The first gear of a hobby servo sits on the motor's shaft and runs at up to 28,200 rpm, greased, in dry or damp air. Heights are from the face of the motor's nose.

- Shaft: 1 mm steel, ending at 2.0 mm. It is knurled from 0.05 to 0.5 mm, and the knurl bites 0.045 mm deep. The pinion must not slip at 0.92 mN m.
- Around the shaft, up to 0.55 mm, lies a hole of 3.41 mm in the case. The pinion also passes through it at assembly.
- Mating wheel: nylon, 47 teeth, 20 degree flanks, profile shift -0.7, from 0.8 to 1.6 mm. The centres are 5.30 mm, but the wheel is moulded for 5.26 mm because it swells in room air.
- Ratio: 47:9.
- Number: 1,000,000 a year.

Nine teeth on centres of 5.26 mm give a module of 2 x 5.26 / 56 = 0.188 mm. I mould the pinion in nylon for the same short centres as its wheel, so both grow into 5.30 mm together. At stall the tooth force is only 0.92 / 0.845 = 1.1 N, which plain nylon carries.

The weak place is the wall between tooth root and bore, 0.2 mm thick. It shouldn't take the knurl. A plain hub, 2.4 mm across and 0.45 mm high, does that with a 0.7 mm wall. It runs sunk in the case's hole, 0.3 mm under the wheel, and costs no height.

The bore is 0.99 mm with a lead-in for the press. A profile shift of +0.7 thickens the feet of so few teeth. Their upper ends are chamfered, so the wheel slides into mesh when it is dropped over its pin.

CAD program (CadQuery, mm):

```python
"""Motor pinion. z = 0 is the hub's lower end, 0.05 mm above the face of the motor's nose; the shaft enters here."""

from math import acos, cos, pi, radians, sin, tan
import cadquery as cq

CENTRES, MOTOR_CENTRES = 5.6, 5.3  # from the gear pin to the output and to the motor
SWELL = 0.04  # the first pair is nylon: it is moulded for centres this much shorter, and grows into them in room air
MESHES = [(9, 47, 20, 0.7, 0.7, 1.25, MOTOR_CENTRES - SWELL), (9, 41, 22.5, 0.4, 0.85, 1.1, CENTRES),
          (8, 26, 22.5, 0.6, 0.8, 1.15, CENTRES), (7, 23, 25, 0.45, 0.8, 1.1, CENTRES)]
BACKLASH, TIP_ROOM = 0.04, 0.045
ROOT_ROUND = 0.45  # the height of the round root, in modules
LEAD_IN = 0.2  # of the small bores
TIGHT = 0.01
PINION_H = 1.85
PINION_HUB_D = 2.4
PINION_HUB_H = 0.45
SHAFT_D = 1


def polar(r, angle):
    return r * cos(angle), r * sin(angle)


def teeth(mesh, pinion):
    """Involute outline of a mesh's pinion or wheel, with round roots. The pinion takes the shift, the wheel gives it up."""
    z1, z2, pressure_angle, shift, pinion_addendum, wheel_addendum, centres = mesh
    m, alpha = 2 * centres / (z1 + z2), radians(pressure_angle)
    z, x, addendum = (z1, shift, pinion_addendum) if pinion else (z2, -shift, wheel_addendum)
    pitch_r = m * z / 2
    base_r, tip_r = pitch_r * cos(alpha), pitch_r + m * (addendum + x)
    root_r = tip_r - m * (pinion_addendum + wheel_addendum) - TIP_ROOM
    foot_r = max(base_r, root_r + ROOT_ROUND * m)
    involute = lambda angle: tan(angle) - angle
    half = lambda r: (pi / 2 + 2 * x * tan(alpha)) / z - BACKLASH / 4 / pitch_r + involute(alpha) - involute(acos(base_r / r))
    middle_r = 0.6 * foot_r + 0.4 * tip_r
    outline = cq.Workplane("XY").moveTo(*polar(foot_r, -half(foot_r)))
    for k in range(z):
        a = 2 * k * pi / z
        outline = (
            outline
            .threePointArc(polar(middle_r, a - half(middle_r)), polar(tip_r, a - half(tip_r)))
            .threePointArc(polar(tip_r, a), polar(tip_r, a + half(tip_r)))
            .threePointArc(polar(middle_r, a + half(middle_r)), polar(foot_r, a + half(foot_r)))
            .threePointArc(polar(root_r, a + pi / z), polar(foot_r, a + 2 * pi / z - half(foot_r)))
        )
    return outline.close()


def eased_pinion(outline, height):
    """The teeth's upper ends are chamfered, to slide into mesh."""
    tip_r = max(v.Center().Length for v in outline.vertices().vals())
    cone = cq.Solid.makeCone(tip_r - 0.12 + height, tip_r - 0.12, height)
    return outline.extrude(height).intersect(cq.Workplane(obj=cone))


hub = cq.Workplane("XY").circle(PINION_HUB_D / 2).extrude(PINION_HUB_H)
bore = cq.Workplane("XY").circle((SHAFT_D - TIGHT) / 2).extrude(PINION_H)
lead_in = cq.Workplane(obj=cq.Solid.makeCone(SHAFT_D / 2 + 0.1, SHAFT_D / 2 - 0.1, LEAD_IN))

result = (
    eased_pinion(teeth(MESHES[0], pinion=True), PINION_H)
    .union(hub)
    .cut(bore)
    .cut(lead_in)
)
```
